One blade of an air scissor swings 16.5 degrees, from 15.5 open to 1 past level, up to 100 times a minute. Positions are from the pivot's centre, x toward the tips. It turns on a 7.96 mm hardened journal and shears past a fixed blade 4.5 mm thick, whose tip is at x = 66. The pivot's hardware leaves 4.5 mm for this blade's thickness there.

Behind the pivot it works in a slot 10 mm wide, centred on the shear plane. There the fixed blade ends at x = -9.2, but from 5.8 mm below the pivot down it is cut back to a flat, sloping forward, which stops the tail's root at 17 degrees open. The fixed blade's shank runs back over the tail, its underside rising 12 degrees from 14.3 mm up. A hardened wedge of 50 mm hollow radius, bearing over 6.1 mm of width when open, lifts the tail, touching at x = -33.7, 3.4 mm up when open, and at x = -31.3, 12.7 mm up when shut, with up to 537 N. A spring 6.5 mm across stands on it at x = -21.5, 1.5 mm up when open, and stays nearly upright as the blade turns. The work presses 250 N on the edge at x = 35. Quantity: 1,200 a year.

A thin blade and a thick tail in one hard piece suit an investment casting in O1, with only the sides, nose, holes and edge machined. It is hardened right through, because the tail needs it as much as the edge: 537 N on the wedge makes about 1,000 MPa of contact stress.

The tail is 9.5 mm wide, so that the wedge bears on it over its full width, and ends in a 3 mm radius that follows the hollow wedge. Ahead of it the blade is 4.5 mm thick with an 8 mm bore. At the heel of the edge, 250 N gives about 100 MPa (250 x 23.5 mm / 59 mm³).

The inner face is hollowed 0.25 mm behind a 0.8 mm land, and the edge is set 0.16 mm toward its partner at the tip, so contact stays at the crossing point. The spring's 7 mm pocket is milled at two angles, 22 degrees apart. That leaves a ridge on which the spring's foot rocks while the blade turns.

The part in build123d (millimetres):

```python
"""Moving blade. The casting with its edge, its bearing bore and the spring's pocket.

Drawn level, not open: the pivot's centre is the origin, y is up and the shear face lies on z = 0.
"""

from math import cos, radians, sin, sqrt, tan
from build123d import *

SLOT_W = 10
ROOT_R = 0.5  # inside corners of hardened pieces
PIVOT_THREAD = (8, 1)  # in the fixed blade, where the bolt bends most
SMALL_LEAD_IN = 0.3
PIVOT_D = PIVOT_THREAD[0]
OPENING = 15.5
BLADE_L, BLADE_BACK, BLADE_T = 66, 9.2, 4.5
BLADE_CURVE_X, TIP_H = 39, 1
EDGE_RAKE = 4.5
HEEL_X = 9.5
PLUNGE_R = 2
FLANK_ANGLE, FLANK_START = 18, 0.8  # the wide bevel, and its thickness on the line of the edge
EDGE_ANGLE = 60
SET_X, SET_ANGLE = 20, 0.2  # from here each edge leans toward the other blade, 0.16 at its tip
HOLLOW_X, HOLLOW_W, HOLLOW_R, EDGE_LAND = 14, 14, 100, 0.8  # hollow faces: the edges bear only where they cross
HOLLOW_CENTRE = Vector(EDGE_LAND + HOLLOW_W / 2, -sqrt(HOLLOW_R**2 - (HOLLOW_W / 2) ** 2))  # milled
BACK_R = 0.6
SHANK_TAPER = 12
TAIL_W = 9.5
TAIL_NOSE, TAIL_NOSE_R = Vector(-29, 13.8), 3
CAM_PAD_ANGLE, CAM_PAD_W = 197, 3  # the part of the nose that the wedge runs on is machined
TAIL_SLANT, CHIN_SLANT, CHIN_R = 40.5, 23, 14
TAIL_ROOT_X = -10.5
TAIL_TOP_SLANT = SHANK_TAPER + OPENING  # parallel to the shank when open
TAIL_STEP_X, TAIL_STEP_SLANT = -12, 30
SPRING_POCKET_D = 7
SPRING_ROCK = 22  # the tail's pocket is milled at two angles, which leaves a ridge for the foot to rock on
SPRING_FOOT = Vector(-21.5, 1.5)
UP = (Align.CENTER, Align.CENTER, Align.MIN)


def way(angle):
    """Unit vector in the plane, at an angle from +x."""
    return Vector(cos(radians(angle)), sin(radians(angle)))


def meet(a, a_angle, b, b_angle):
    """Where two lines cross, each given by a point and an angle."""
    return a + way(a_angle) * ((b - a).cross(way(b_angle)).Z / way(a_angle).cross(way(b_angle)).Z)


def corner(sketch, point):
    return sketch.vertices().sort_by_distance(Vector(point))[0]


def edge_point(x, side):
    """A point of the cutting edge. side: 1 for the moving blade, -1 for the fixed one."""
    return Vector(x, -side * (BLADE_L - x) * tan(radians(EDGE_RAKE)))


def edge_plane(x, side):
    """Square to the set edge at x. Its x runs toward the blade's back and its y into the metal."""
    along = way(side * EDGE_RAKE) - Vector(0, 0, side * tan(radians(SET_ANGLE)))
    return Plane(edge_point(SET_X, side), x_dir=way(side * (90 + EDGE_RAKE)), z_dir=along).offset((x - SET_X) / along.X)


def sharpened(casting, heel_x, side):
    """A blade with its set, its hollow and the bevel of its edge."""
    edge = edge_plane(SET_X, side)
    with BuildPart(mode=Mode.PRIVATE) as blade:
        shear_face = casting.faces().filter_by(Plane.XY).sort_by(lambda face: abs(face.center().Z))[0]
        extrude(shear_face, 1, dir=(0, 0, -side))
        split(bisect_by=Plane(edge.origin, z_dir=edge.y_dir))
        add(casting)
        with BuildSketch(edge_plane(HOLLOW_X, side)), Locations(HOLLOW_CENTRE):
            Circle(HOLLOW_R)
        extrude(amount=BLADE_L, mode=Mode.SUBTRACT)
        with BuildSketch(edge_plane(heel_x, side)):
            Polygon((0, 0), (BLADE_T / tan(radians(EDGE_ANGLE)), BLADE_T), (-1, BLADE_T), (-1, 0), align=None)
        extrude(amount=BLADE_L, mode=Mode.SUBTRACT)
    return blade.part


def spring_pocket(floor, angle):
    """The room for one end of the blade spring, from the middle of its floor along an angle."""
    with BuildPart(Plane(floor, x_dir=way(angle - 90), z_dir=way(angle)), mode=Mode.PRIVATE) as pocket:
        Cylinder(SPRING_POCKET_D / 2, BLADE_BACK, align=UP)
        fillet(pocket.faces().sort_by_distance(floor)[0].edges(), ROOT_R)
    return pocket.part


def flank_offcut(heel_x, side, stock):
    """The room over a blade's wide bevel, which runs out in a radius at the heel."""
    slope = way(side * (90 + EDGE_RAKE)) + Vector(0, 0, side * tan(radians(FLANK_ANGLE)))
    plane = Plane(edge_point(heel_x, side) + Vector(0, 0, side * FLANK_START), x_dir=way(side * EDGE_RAKE), z_dir=-slope)
    with BuildPart(mode=Mode.PRIVATE) as offcut:
        with BuildSketch(plane):
            RectangleRounded(BLADE_L, SLOT_W, PLUNGE_R, align=Align.MIN)
            if stock:
                with Locations((PLUNGE_R, 0)):
                    Rectangle(BLADE_L, stock, align=Align.MIN, mode=Mode.SUBTRACT)
        extrude(amount=2 * BLADE_BACK, both=True)
    return offcut.part


def point_offcut(side):
    """The corner that falls away where a blade's back curves to its point."""
    start, tip = (BLADE_CURVE_X, side * BLADE_BACK), (BLADE_L, side * TIP_H)
    with BuildSketch() as offcut:
        with BuildLine():
            TangentArc(start, tip, tangent=(1, 0))
            Polyline(tip, (BLADE_L, side * 2 * BLADE_BACK), (BLADE_CURVE_X, side * 2 * BLADE_BACK), start)
        make_face()
    return offcut.sketch


def moving_blade_casting(stock=0.0):
    """The moving blade without its holes and edge, with stock on both sides, the flank and the tail's nose."""
    heel, back = edge_point(HEEL_X, 1), Vector(BLADE_L, BLADE_BACK)
    under = TAIL_NOSE + way(-90 - TAIL_SLANT) * TAIL_NOSE_R
    over = TAIL_NOSE + way(90 - TAIL_TOP_SLANT) * TAIL_NOSE_R
    chin, saddle = meet(under, -TAIL_SLANT, heel, CHIN_SLANT), meet(over, -TAIL_TOP_SLANT, back, 0)
    with BuildSketch() as outline:
        with BuildLine():
            Polyline(under, chin, heel, (BLADE_L, 0), back, saddle, over)
            ThreePointArc(over, TAIL_NOSE - Vector(TAIL_NOSE_R, 0), under)
        make_face()
        fillet([corner(outline, chin), corner(outline, saddle)], CHIN_R)
    with BuildPart() as blade:
        extrude(outline.sketch, BLADE_T, dir=(0, 0, 1))
        extrude(outline.sketch, TAIL_W / 2 + stock, dir=(0, 0, -1))
        fillet([e for e in blade.edges().group_by(Axis.Z)[-1] if e.center().X < BLADE_L - 1], BACK_R)
        if stock:
            extrude(blade.faces().sort_by(Axis.Z)[-1], stock)
            with BuildSketch(), Locations(Location(TAIL_NOSE, CAM_PAD_ANGLE)):
                Circle(TAIL_NOSE_R + stock)
                Rectangle(TAIL_W, CAM_PAD_W, align=(Align.MIN, Align.CENTER), mode=Mode.INTERSECT)
            extrude(amount=TAIL_W / 2 + stock, both=True)
        extrude(point_offcut(1), SLOT_W, both=True, mode=Mode.SUBTRACT)
        # Only the tail has the slot's width: the fixed blade lies in the rest
        with Locations((TAIL_ROOT_X, 0, -stock)):
            Box(2 * BLADE_L, BLADE_L, TAIL_W, align=(Align.MIN, Align.CENTER, Align.MAX), mode=Mode.SUBTRACT)
        fillet(blade.edges().sort_by_distance((TAIL_ROOT_X, 0, -stock))[0], ROOT_R)
        with BuildSketch():
            add(outline.sketch)
            with Locations(Location((TAIL_STEP_X, 0), -TAIL_STEP_SLANT)):
                Rectangle(BLADE_L, BLADE_L, align=(Align.MAX, Align.CENTER), mode=Mode.INTERSECT)
        extrude(amount=TAIL_W / 2 + stock, dir=(0, 0, 1))
        add(flank_offcut(HEEL_X, 1, stock), mode=Mode.SUBTRACT)
    return blade.part


with BuildPart() as blade:
    add(sharpened(moving_blade_casting(), HEEL_X + PLUNGE_R, 1))
    with Locations((0, 0, BLADE_T)):
        CounterSinkHole(PIVOT_D / 2, PIVOT_D / 2 + SMALL_LEAD_IN, BLADE_T, 90)
    for rock in (0, SPRING_ROCK):
        add(spring_pocket(SPRING_FOOT.rotate(Axis.Z, -OPENING), 90 - OPENING + rock), mode=Mode.SUBTRACT)

result = blade.part
```
